Two upright tracks inside a mast guide the lifting carriage of a wrapping machine. Each takes two plastic rollers.

- Mast: roll-formed steel, 3 mm thick, inner side walls 97 mm from its middle. The track is fixed to a side wall, between a floor and a cap 1,942 mm apart.
- Rollers: 43.2 mm in diameter, occupying 78 to 93.2 mm from the mast's middle. Their edges are chamfered, by 1 mm at the inner end and 1.5 mm at the outer. They need 0.8 mm of play across the track, and the track must also stop them moving outward.
- Roller centres travel from 43 to 1,893 mm above the floor.
- Each roller presses forward or rearward with up to about 300 N.
- Fore and aft there is room for 54 mm, between a toothed strip and the mast's rear wall.
- Speed 5 m/min, dry, no grease near the film.
- 600 a year.

The rollers need a front face, a rear face and a back, which is a channel. A 50 × 25 × 3 mm steel section in S235 gives 44 mm inside before painting, 0.8 more than rollers of 43.2 mm, so it is bought as stock and sawn to 1,942 mm. There is no machining along its length.

Its back is welded to the mast wall, and its inner face then lies 94 mm from the middle, 0.8 beyond the rollers' ends. It thus limits sideways float as well.

The section is cold-formed and is ordered with an inside radius of 3 mm at most. A roller with an outer chamfer of 1.5 mm that runs on a leg overlaps this curve by 0.1 mm, and by 0.4 mm once it has floated out to the back. The rollers' designer is therefore asked for an outer chamfer of 3 mm, which clears the curve even there.

The legs reach in to 72 mm and cover the whole roller width with 6 mm to spare. With the 3 mm chamfer, a roller's force acts about 9.4 mm from the back. If 30 mm of leg share it, 300 × 9.4 / 45 = 63 MPa, far below yield.

Fitting from floor to cap, the rail leaves no joint for a roller to cross. It is powder coated together with the mast, which keeps it from rusting without grease. But the coat, about 0.08 mm on each leg, leaves rollers of 43.2 mm only 0.64 mm of play instead of 0.8. Their designer is therefore asked to have them turned to 43.0 mm, which gives 43.84 - 43.0 = 0.84 mm. The rollers have neither this diameter nor the larger chamfer yet, and must get both before rails and rollers are made.

CAD program (CadQuery, mm):

```python
"""Mast rail. It stands on the mast's floor at z = 0. Its back lies against the mast's wall at y = 0, 97 mm from the mast's middle, and y runs toward that middle."""

import cadquery as cq

SHEET = 3  # wall of the section
MAST_Z = 46
MAST_TOP = 2000
CAP_T = 6
FLOOR_Z = MAST_Z + CAP_T
ROOF_Z = MAST_TOP - CAP_T
RAIL_W = 50
RAIL_LEG = 25
RAIL_R = 3  # inside radius, at most; the rollers need an outer chamfer of 3 to clear it


def channel(width, leg, wall, radius, length):
    inside = (
        cq.Workplane("XY", origin=(0, wall, 0))
        .box(width - 2 * wall, leg, length, centered=(True, False, False))
        .edges("|Z and <Y")
        .fillet(radius)  # inside corners
    )
    return (
        cq.Workplane("XY")
        .box(width, leg, length, centered=(True, False, False))
        .edges("|Z and <Y")
        .fillet(radius + wall)  # outside corners
        .cut(inside)
    )


rail = channel(RAIL_W, RAIL_LEG, SHEET, RAIL_R, ROOF_Z - FLOOR_Z)

result = rail
```
